- Carries drive from a belt pulley to a mitre gear inside a robot's wrist.
- Datum: the point where the two mitre gears' axes cross; distances run outward along this shaft.
- Mitre gear: bore 8 with a 2 mm keyway, from 7.8 to 21, then 1 of shims. Its M3 set screw, at 16, presses on the middle of a key 2 × 2 × 6 and holds the gear in place.
- Two ball bearings 8 × 16 × 5, at 22 to 27 and 47 to 52.
- A seal for a 10 mm shaft at 42.5 to 45.5 keeps the gear's grease from the belt.
- Pulley: bore 8 with a 2 mm keyway, from 52 to 59.3, held by a washer and an end screw.
- About 0.4 N m at most, both ways, at up to 6,000 rpm.
- 800 a year.

Torque is no problem: even at the pulley, where keyseat and end thread leave a ring of about 6.8 by 4, 0.4 N m gives about 7 MPa. The shaft is there to hold gear, bearings and pulley in line, so it is turned from 42CrMo4, and its seats and seal land are ground.

It has only three steps. The middle is 10 across, from 27 to 47. Its two ends are the shoulders for both bearings, and the seal runs on it. Both ends are 8, ground for a light press in the bearings.

The inner end starts at 9, inside the gear, so it cannot reach the other gear. The outer end stops at 59, 0.3 inside the pulley, so the washer clamps pulley and bearing against the shoulder and not the shaft itself. An M4 thread 8 deep takes that screw.

Each end has a keyseat 2 wide and 1.2 deep. The one at the pulley runs out of the end.

The model, in CadQuery:

```python
"""Cross shaft."""

import math
import cadquery as cq

PITCH = 0.7
K5 = 0.005
SMALL_KEY = (2, 6)
KEYSEAT = 1.2
PULLEY_AT = 52
MITRE_MOUNT = 21
MITRE_SCREW = 16
SHIM = (8.1, 10, 1)  # bore, outside, usual thickness
MITRE_SEAT = MITRE_MOUNT + SHIM[2]
SEAL_LAND = 10
SHAFT_START = 9
SHAFT_END = 59
PULLEY_KEY = 56.1
EDGE = 0.3


def keyseat(z, run_out=0):
    wide, long = SMALL_KEY
    return (
        cq.Workplane("YZ", origin=(4 - KEYSEAT, 0, z + run_out / 2))
        .slot2D(long + run_out, wide, 90)
        .extrude(KEYSEAT + 1)
    )


def spun(corners):
    """The solid of revolution of corners (radius, z) about Z."""
    return cq.Workplane("XZ").polyline(corners).close().revolve(360, (0, 0, 0), (0, 1, 0))


seat = (8 + K5) / 2
land = SEAL_LAND / 2
land_start, land_end = MITRE_SEAT + 5, PULLEY_AT - 5

shaft = spun([
    (0, SHAFT_START),
    (seat - EDGE, SHAFT_START),
    (seat, SHAFT_START + EDGE),
    (seat, land_start),
    (land - EDGE, land_start),
    (land, land_start + EDGE),
    (land, land_end - EDGE),
    (land - EDGE, land_end),
    (seat, land_end),
    (seat, SHAFT_END - EDGE),
    (seat - EDGE, SHAFT_END),
    (0, SHAFT_END),
])

# end thread
thread, depth = 4, 8
drill, deep = thread - PITCH, depth + 2 * PITCH
end_thread = spun([
    (0, SHAFT_END),
    (0, SHAFT_END - deep - drill / 2 * math.tan(math.radians(20))),
    (drill / 2, SHAFT_END - deep),
    (drill / 2, SHAFT_END - depth),
    (thread / 2, SHAFT_END - depth),
    (thread / 2, SHAFT_END),
])

result = (
    shaft
    .cut(keyseat(MITRE_SCREW))
    .cut(keyseat(PULLEY_KEY, 2))
    .cut(end_thread)
)
```
